- Joins a gripper to the two side plates of a robot arm.
- Datum: the middle of the block's front face.
- Side plates: 2.5 mm thick, 29 high, 20.5 mm apart inside, each with two 3.2 mm holes 7 mm behind the front face, 5 mm above and below the middle. M3 x 10 screws come in from both sides.
- Gripper: two sheet angles, 1.5 mm thick, lie against the front face. Each has one hole for an M3 x 10 screw, 9.5 mm above or below the middle.
- Behind it a servo begins 16.7 mm from the front face. A flat lead rises between them and needs 4 mm.
- Load: 0.24 N m of bending from the gripper and 0.2 kg in its jaws, three times that on rough ground.
- 1,000 a year.

Six screws meet here from three directions, and the plates must end up exactly 20.5 mm apart. A solid block does both jobs; a folded bracket would need nuts where no spanner reaches.

The bending is small. On front screws 19 mm apart, 0.24 N m is 0.24 / 0.019 = 13 N, or about 40 N on rough ground. M3 threads cut straight into acetal hold that over the 8.5 mm that the screws reach in, so there are no inserts.

The block is 11.5 mm deep, which leaves 5.2 mm for the lead, and 29 mm high like the plates, with 3 mm rounded edges. The side threads run right through; the screws enter 7.5 mm from each side and don't meet. The front threads pass 1.5 mm above and below them. At 1,000 a year I mill it from plate in two set-ups, and the front threads follow in a jig.

The model, in build123d:

```python
"""End block. Its front face lies on x = 0 and y points up; z runs from side plate to side plate, so the middle of the front face is at z = PLATE_GAP / 2."""

from build123d import *

PLATE_GAP = 20.5
BLOCK_SPAN = (42.5, 54)
BLOCK_H = 29
BLOCK_R = 3
BLOCK_SIDE = (47, 5)
BLOCK_FRONT = 9.5

length = BLOCK_SPAN[1] - BLOCK_SPAN[0]
with BuildPart() as block:
    with BuildSketch():
        RectangleRounded(length, BLOCK_H, BLOCK_R, align=(Align.MAX, Align.CENTER))
        with Locations(*[(BLOCK_SIDE[0] - BLOCK_SPAN[1], s * BLOCK_SIDE[1]) for s in (-1, 1)]):
            Circle(1.5, mode=Mode.SUBTRACT)  # M3
    extrude(amount=PLATE_GAP)
    with Locations(*[(0, s * BLOCK_FRONT, PLATE_GAP / 2) for s in (-1, 1)]):
        Cylinder(1.5, 3 * length, rotation=(0, 90, 0), mode=Mode.SUBTRACT)  # M3

result = block.part
```
